Where a welding robot's cable loom branches inside the elbow, fitters need a large hand opening, and this part closes it against dust, splashes and spatter (IP54). On the machined face, measured across and up from one datum point, the opening runs from 12 to 138 mm across and 13 to 140 mm up with its lower left corner cut off, the face runs from −6 to 156 and −8 to 158 mm, and M4 threads lie at (4, 138), (75, 149), (145, 130), (134, 10), (52, 2) and (3, 52) mm. Plugs and slack cable want some 20 mm of room in front of the face, nothing else presses on the part, and 500 a year are needed.

The cables need depth only over the opening, so the cover is a shallow pan with a flat flange round it. The pan gives 24 mm of room inside and stands 27 mm off the face.

I mould it in V0-grade ABS: spatter will land on it, and the uneven outline costs nothing extra in a mould. The pan's sides lean 9°, so it releases easily and splashes run off. The walls are about 3 mm, with a 7 mm radius round the top edge and a 1.5 mm fillet where pan meets flange.

The flange follows the edge of the machined face, 2 mm inside it, and is 2.6 mm thick. It stays 1.4 mm off the metal, over a 2 mm foam strip that runs round the opening inside the screws. The six holes are 5.76 mm, for pressed-in steel sleeves that carry the screw force. Six screws keep so thin a flange down on the strip all round.

The part in CadQuery (millimetres):

```python
"""Elbow cover, drawn where it sits on the elbow: x runs across and z up, the datum point is at x = 100, z = 90, the machined face at y = -116, and the pan stands off it toward -y."""

import math
import cadquery as cq

COVER_WALL = 3
COVER_ROUND = 1.5
FOAM_GAP = 1.4
JUNCTION_FACE = -116
JUNCTION = [(216, 122, 38), (216, 208, 38), (108, 234, 12), (108, 143, 12), (154, 96, 12)]
JUNCTION_MOUTH = [(208, 133, 30), (208, 200, 30), (124, 218, 12), (124, 151, 12), (162, 115, 12)]
JUNCTION_SCREWS = [(104, 228), (175, 239), (245, 220), (234, 100), (152, 92), (103, 142)]
ELBOW_COVER_TOP = -143


def outline(circles, y, inset=0):
    """The wire drawn taut round circles (x, z, r) at level y, listed anticlockwise."""
    circles = [(u, v, r - inset) for u, v, r in circles]
    normals = [
        math.atan2(v2 - v1, u2 - u1) - math.acos((r1 - r2) / math.hypot(u2 - u1, v2 - v1))
        for (u1, v1, r1), (u2, v2, r2) in zip(circles, circles[1:] + circles[:1])
    ]

    def on(k, t):
        u, v, r = circles[k]
        return (u + r * math.cos(t), v + r * math.sin(t))

    wire = cq.Workplane("XZ", origin=(0, y, 0)).moveTo(*on(0, normals[-1]))
    for k, out in enumerate(normals):
        into = normals[k - 1]
        sweep = (out - into) % math.tau
        wire = wire.threePointArc(on(k, into + sweep / 2), on(k, out))
        if k < len(circles) - 1:
            wire = wire.lineTo(*on(k + 1, out))
    return wire.close()


def slab(circles, widest, end, edge, draft, inset=0):
    """An outline drawn with draft from its widest level to its end, with rounded edges there."""
    narrowed = inset + (widest - end) * math.tan(math.radians(draft))
    wires = [outline(circles, end, narrowed).val(), outline(circles, widest, inset).val()]
    solid = cq.Workplane(obj=cq.Solid.makeLoft(wires, True))
    return solid.faces("<Y").edges().fillet(edge)


def fused(flange, pan, radius):
    """Joins the pan to the flange and blends it in with a fillet."""
    joined = flange.union(pan)
    step = joined.faces("|Y").faces(">Y[1]").val()
    return joined.newObject(step.innerWires()[0].Edges()).fillet(radius)


COVER_SEAT = 4
COVER_SLEEVE = 5.8

rim = JUNCTION_FACE - FOAM_GAP
skin = fused(
    slab(JUNCTION, rim, JUNCTION_FACE - COVER_SEAT, edge=1.5, draft=2),
    slab(JUNCTION_MOUTH, rim - 1, ELBOW_COVER_TOP, edge=7, draft=9, inset=-2.5),
    COVER_ROUND,
)
room = fused(
    outline(JUNCTION, rim + 2).extrude(2),
    slab(JUNCTION_MOUTH, rim + 1, ELBOW_COVER_TOP + COVER_WALL, edge=4, draft=9),
    COVER_ROUND,
)
sleeve_holes = (
    cq.Workplane("XZ", origin=(0, JUNCTION_FACE + 1, 0))
    .pushPoints(JUNCTION_SCREWS)
    .circle((COVER_SLEEVE - 0.04) / 2)
    .extrude(COVER_SEAT + 2)
)

result = skin.cut(room).cut(sleeve_holes)
```
